A small levelling valve for an air-sprung table needs an insert that is both the seat for its rubber-faced poppet and the guide for its stem, 450 a year. With the closed poppet's face as datum, the aluminium body has an 11 mm bore up to 2.5 mm, then a 9 mm bore to 14 mm with the outlet entering from one side at 8 mm, and above that a floor for a stem spring of 9.1 mm inside diameter; the stainless stem is 3.6 mm thick up to 8.5 mm and 5.95 mm above 10.5 mm, with a 4.2 x 1 mm O-ring at 15 mm on a 4.35 mm root, and its head, at 27 mm, comes down 2.3 mm. A 3.5 N spring closes the poppet from below, helped by dry supply air of up to 0.7 MPa, and a 0.2 mm orifice downstream limits the flow.

Seat and guide must share one axis, so I make them one turned brass part with a reamed 6 mm bore. Brass also runs well against a stainless stem.

The seat is a raised edge only 0.3 mm wide and 1 mm high. The spring's 3.5 N on π x 6.3 x 0.3 = 5.9 mm² presses the rubber with 0.6 MPa before the air adds anything.

A 10.5 mm flange stops against the step in the body and fixes the seat's height. The 8.95 mm outside leaves 0.05 mm for retaining compound, which seals supply from outlet. Air leaves through a 1.5 mm cross hole at 8 mm, below the stem's O-ring even when the stem is right down. A groove round the outside joins it to the outlet however the sleeve is turned.

Above 14 mm the sleeve narrows to 8 mm to stand inside the stem spring. It ends at 24 mm, 0.7 mm short of the lowered head. A 60° mouth leads the O-ring in.

CAD program (OpenSCAD, mm):

```openscad
// Valve sleeve. The poppet's seat and the stem's guide in one. Retaining compound seals it in the body; its groove meets the outlet however it is turned.

$fn = 96;
eps = 0.01;

FIT = 0.05;
SEAL_BORE = 6;
SEAL_MOUTH = 7;
SEAL_LEAD_IN = 60;
SEAT_H = 20;
OUTLET_H = 28;
STEM_SPRING_H = 34;
SLEEVE_D = 9;
SLEEVE_NECK_D = 8;
SLEEVE_TOP_H = 44;
SLEEVE_GROOVE = 2;
SLEEVE_PORT = 1.5;
SLEEVE_FLANGE_D = 10.5;
SLEEVE_FLANGE_H = 22.5;
SEAT_LAND = 0.3;  // the seat is a narrow raised edge
SEAT_RISE = 1;

bore = SEAL_BORE / 2;
neck = SLEEVE_NECK_D / 2;
r = (SLEEVE_D - FIT) / 2;
rim = SLEEVE_FLANGE_D / 2;
flange = SLEEVE_FLANGE_H - SEAT_H;
outlet = OUTLET_H - SEAT_H;
shoulder = STEM_SPRING_H - SEAT_H;
top = SLEEVE_TOP_H - SEAT_H;
low = outlet - SLEEVE_GROOVE / 2;
high = outlet + SLEEVE_GROOVE / 2;

module body() {
    rotate_extrude()
        polygon([
            [0, 0], [bore + SEAT_LAND, 0], [bore + SEAT_LAND + SEAT_RISE, SEAT_RISE], [rim, SEAT_RISE], [rim, flange], [r, flange],
            [r, low], [neck, low], [neck, high], [r, high], [r, shoulder - 1], [neck, shoulder], [neck, top], [0, top]
        ]);
}

// The through bore, with its conical lead-in at the top.
module seal_bore() {
    slope = tan(SEAL_LEAD_IN / 2);
    mouth = SEAL_MOUTH / 2;
    rotate_extrude()
        polygon([
            [0, -eps], [bore, -eps], [bore, top - (mouth - bore) / slope],
            [mouth + eps * slope, top + eps], [0, top + eps]
        ]);
}

difference() {
    body();
    seal_bore();
    translate([0, 0, outlet])
        rotate([90, 0, 0])
            cylinder(d = SLEEVE_PORT, h = SLEEVE_FLANGE_D, center = true);
}
```
